A spraying drone carries its battery on a level support between its legs. The battery weighs 4 kg, has a base of 200 × 100 mm with the long side along x, and is held by the customer's 25 mm straps.

With the datum at the centre, four feet offer flat undersides at x = ±66, y = ±125, each with a 4.5 mm hole. The battery should lie level with these undersides, so the support hangs beneath them. Nothing may pass y = ±138, where the legs' fittings are. The tank sits below, so keep it flat.

A hard landing doubles the battery's weight, to 78 N. Fertiliser spray and rain reach it. Every gram costs flight time. We build 3,000 drones a year.

Four feet in one plane and a flat battery call for a flat plate, and cutting it from sheet needs no tooling. I use 2.5 mm 5052-H32, which resists corrosion, laser-cut and anodised.

The main area is 215 × 232 mm, enough for the battery's 200 mm. Four ears reach out to y = ±133 and carry 5 mm holes for M4 screws; the extra width takes up tolerance between the two sides of the landing gear.

Eight slots of 31 × 3.5 mm take the 25 mm straps. Four long slots of 172 × 9 mm remove about 41 g. They also make the weakest section: at y = 46.5 only 43 mm of plate are left. There 39 N, acting 78.5 mm from the screws, give 3,060 N mm over 44.8 mm³, or 68 MPa, which is well below the yield of about 160 MPa.

All corners are rounded by 3 mm. Two shorter slots and eight 3.4 mm holes complete the plate.

CAD program (CadQuery, mm):

```python
"""Tray."""

import cadquery as cq

CLEAR_M3, CLEAR_M4 = 3.4, 4.5
LEG_X = 66
TRAY_T = 2.5
TRAY_SCREW_Y = 125
TRAY_QUARTER = [(107.5, 104), (95.5, 116), (86, 116), (78, 133), (54, 133), (40, 116)]
TRAY_SLOTS = [(0, 46.5, 172, 9, 0), (0, 75, 172, 9, 0), (46, 13.5, 31, 3.5, 0), (46, 98.5, 31, 3.5, 0), (81, 0, 29, 9, 90)]  # x, y, length, width, angle
TRAY_HOLES = [(45, 0), (22.5, 0), (22.5, 22.5)]


def mirrored(places):
    return sorted({(sx * x, sy * y) for x, y in places for sx in (1, -1) for sy in (1, -1)})


# The short slots take 25 mm battery straps
half = TRAY_QUARTER + [(-x, y) for x, y in reversed(TRAY_QUARTER)]
part = (
    cq.Workplane("XY")
    .polyline(half + [(-x, -y) for x, y in half])
    .close()
    .extrude(TRAY_T)
    .edges("|Z")
    .fillet(3)
)
for x, y, length, width, angle in TRAY_SLOTS:
    part = part.pushPoints(mirrored([(x, y)])).slot2D(length, width, angle).cutBlind(TRAY_T)
part = part.pushPoints(mirrored(TRAY_HOLES)).circle(CLEAR_M3 / 2).cutBlind(TRAY_T)
part = part.pushPoints(mirrored([(LEG_X, TRAY_SCREW_Y)])).circle(CLEAR_M4 / 2 + 0.25).cutBlind(TRAY_T)

result = part
```
